- One of two blades on a drone propeller that turns anticlockwise seen from above.
- Datum: its pivot, an upright 9.97 mm bush 34 mm from the shaft. The tip should run 330 mm from the shaft.
- It turns on the bush by hand, 109° each way for storage. The hub's round centre has an 18 mm radius.
- Shims 20 mm across lie above and below. Hub and cap are 9.7 mm apart there, of which shims and a disc spring take 1.7 mm.
- A pair lifts 46 N at 3,250 rpm and 100 N at 4,750 rpm.
- Sun, rain, chemical mist; blades get broken and replaced.
- 1,200 a year of this hand.

A twisted blade, needed 1,200 times a year, calls for a mould. PA6 with 30% glass is tough enough for knocks and still holds 100 MPa or so when moist.

I estimate 53 g with its centre of mass 145 mm from the shaft, so at 4,750 rpm it pulls 1.9 kN. The root is 28 mm wide and 8 mm thick round a 10.2 mm hole. Less its grooves that leaves 125 mm², or 15 MPa on average and perhaps three times that at the hole's edge. The 14 mm root radius passes the hub's centre with 2 mm to spare.

Lift bends the root as well. At full thrust each blade carries 50 N, some 200 mm from the pivot. That is 10 N m, and on the holed section's 154 mm³ it would add 65 MPa if the blade stayed stiff. In truth it bends upward and the pull then takes over part of the load, but I haven't worked out how much. With 15 MPa of pull and the peak at the hole's edge, 100 MPa may not be enough. So before any blade flies, moist pairs must survive a spin behind a guard at 5,800 rpm, which is half as much load again.

Solid, an 8 mm root would sink and form voids. Grooves 1.8 mm wide in both faces leave a 3.2 mm web. Outwards the section thins to 4.4 mm where the chord is widest, 58 mm, at 88 mm from the pivot. Pitch falls from 20 degrees there to 7 at the tip, as the speed rises.

The part in FreeCAD (millimetres):

```python
"""Blade CCW."""

import math
import FreeCAD as App
import Part
from FreeCAD import Vector

PROP_D = 660
PIVOT_X = 34
ROOT_D = 28
ROOT_T = 8
BLADE_HOLE = 10.2
CORE_W, CORE_WEB, CORE_R, CORE_YS, CORE_END = 1.8, 3.2, 9.5, (-9.3, -3.1, 3.1, 9.3), 37  # grooves in both faces of the thick root keep it free of voids
SHANK_L, BLADE_L = 16, PROP_D / 2 - PIVOT_X
BLADE_ROWS = ((SHANK_L, ROOT_D / 2, 0, ROOT_D, 0, ROOT_T, ROOT_T), (28, 14.5, 0.5, 30, 3, 6.4, 5.4), (44, 15.5, 2.5, 38, 11, 5, 3.2), (64, 18, 4, 50, 18, 4.7, 1.6),
              (88, 20, 4.5, 58, 20, 4.4, 1), (120, 19, 5, 54, 18, 4, 1), (160, 17, 6, 47, 15, 3.6, 1), (205, 14, 7, 39, 12, 3.1, 1),
              (250, 10, 8, 30, 10, 2.5, 1), (280, 6, 9, 22, 8, 2, 1), (BLADE_L, 0, 9.5, 11, 7, 1.4, 1))
MAX_DEGREE = 8


def blade_line(row, hand, side):
    """Points from the leading to the trailing edge: on the back (side 1), the face (-1) or the camber line (0)."""
    x, y, z, chord, pitch, thick, edge = row
    points = []
    for u in (0, 0.12, 0.3, 0.5, 0.75, 1):
        swell = (thick - edge) * 2.6 * math.sqrt(u) * (1 - u)
        camber = z - u * chord * math.sin(math.radians(pitch)) + 0.4 * swell
        points.append(Vector(x, hand * (y - u * chord * math.cos(math.radians(pitch))), camber + side * (edge + swell) / 2))
    return points


def blade_curve(row, hand, side):
    curve = Part.BSplineCurve()
    curve.interpolate(Points=blade_line(row, hand, side), Parameters=[0, 0.14, 0.31, 0.5, 0.75, 1])
    return curve


def blade_section(row, hand):
    back, face = blade_curve(row, hand, 1), blade_curve(row, hand, -1)
    return Part.Wire([back.toShape(), Part.makeLine(back.EndPoint, face.EndPoint),
                      face.toShape(), Part.makeLine(face.StartPoint, back.StartPoint)])


def core_slot(start, end, y):
    r = CORE_W / 2
    x1, x2, z = start + r, end - r, -ROOT_T
    wire = Part.Wire([
        Part.makeLine(Vector(x1, y - r, z), Vector(x2, y - r, z)),
        Part.Arc(Vector(x2, y - r, z), Vector(end, y, z), Vector(x2, y + r, z)).toShape(),
        Part.makeLine(Vector(x2, y + r, z), Vector(x1, y + r, z)),
        Part.Arc(Vector(x1, y + r, z), Vector(start, y, z), Vector(x1, y - r, z)).toShape(),
    ])
    return Part.Face(wire).extrude(Vector(0, 0, 2 * ROOT_T))


def blade_cores(hand):
    base = Vector(0, 0, -ROOT_T)
    ring = Part.makeCylinder(CORE_R + CORE_W / 2, 2 * ROOT_T, base)
    ring = ring.cut(Part.makeCylinder(CORE_R - CORE_W / 2, 2 * ROOT_T, base))
    slots = []
    for y in CORE_YS:
        start = math.sqrt(CORE_R**2 - y * y) - CORE_W / 3
        slots.append(core_slot(start, CORE_END, y))
    cores = ring.multiFuse(slots).removeSplitter()
    cores = cores.cut(Part.makeBox(2 * SHANK_L, ROOT_D, CORE_WEB, Vector(-SHANK_L, -ROOT_D / 2, -CORE_WEB / 2)))
    web = Part.makeLoft([blade_section((*row[:5], CORE_WEB, CORE_WEB), hand) for row in BLADE_ROWS[:3]], True, False, False, MAX_DEGREE)
    return cores.cut(web).removeSplitter()


def make_blade(hand):
    """Its origin is its pivot. Hand 1 turns anticlockwise seen from above. Blades are paired to 0.1 g, and each propeller is balanced on a mandrel"""
    r, z = ROOT_D / 2, -ROOT_T / 2
    outline = Part.Wire([
        Part.Arc(Vector(0, r, z), Vector(-r, 0, z), Vector(0, -r, z)).toShape(),
        Part.makeLine(Vector(0, -r, z), Vector(SHANK_L, -r, z)),
        Part.makeLine(Vector(SHANK_L, -r, z), Vector(SHANK_L, r, z)),
        Part.makeLine(Vector(SHANK_L, r, z), Vector(0, r, z)),
    ])
    root = Part.Face(outline).extrude(Vector(0, 0, ROOT_T))
    root = root.cut(Part.makeCylinder(BLADE_HOLE / 2, ROOT_T + 2, Vector(0, 0, z - 1)))
    blade = Part.makeLoft([blade_section(row, hand) for row in BLADE_ROWS], True, False, False, MAX_DEGREE)
    blade = root.fuse(blade).removeSplitter()
    return blade.cut(blade_cores(hand)).removeSplitter()


result = make_blade(1)
Part.show(result)
```
